In a robot's wrist, two small motors each drive a toothed belt. Each motor hangs on a 4 mm steel plate that slides 2.5 mm either way from its middle before four screws lock it. We want a small part that pushes the plate along, so that a fitter can set the belt's tension with one hand and hold it while locking the plate.

Datum: an M4 thread in the wrist casting, next to the plate's edge. In its middle position the plate has a notch round this thread, 14.3 mm wide in the direction of travel, whose floor lies 11 mm from the thread. Across from its floor the notch is open, and a wall of the casting stands 9 mm from the thread. The part works inside this notch.

The belt pulls with about 200 N. Once set, the part must stay put until the next belt change. Two go into each robot: 600 a year.

An eccentric disc does this with one piece: it turns about its own screw and pushes on the side of the notch, and the same screw then locks it.

The disc is 14 mm across, which leaves 0.3 mm of play in the notch. Its 4.5 mm screw hole is 2.5 mm off centre, so half a turn moves the plate through its full 5 mm. The disc's rim swings 9.5 mm from the screw at most and misses the notch's floor by 1.5 mm. On the open side it would meet the casting's wall, so the half turn is made with the disc's middle on the floor's side of the screw; the rim then comes no nearer to the wall than 2 mm.

A 3 mm hole on the other side takes a peg spanner. It lies 1 mm clear of the screw's 7 mm head, so the fitter can hold the tension with the peg while tightening the screw.

The disc is laser-cut from 4 mm S235, as thick as the plate, so that it bears on the notch's full depth. The holes are drilled through a jig, and it is zinc-plated.

CAD program (CadQuery, mm):

```python
"""Belt cam. A peg spanner turns it about its screw, which then locks it.

The origin is the middle of the disc's underside, which lies on the casting; the axis of the M4 thread is at x = 0, y = 2.5, and the notch's floor lies toward -y in the plate's middle position.
"""

import cadquery as cq

CLEAR = {3: 3.4, 4: 4.5, 5: 5.5, 6: 6.6, 8: 9, 10: 11, 12: 13.5, 16: 18}
PLATE = (62, 96, 4)
CAM_D = 14
CAM_THROW = 2.5

cam = (
    cq.Workplane("XY")
    .circle(CAM_D / 2)
    .pushPoints([(0, CAM_THROW)])
    .circle(CLEAR[4] / 2)  # Screw hole
    .pushPoints([(0, -3.5)])
    .circle(3 / 2)  # Peg hole
    .extrude(PLATE[2])
)

result = cam
```
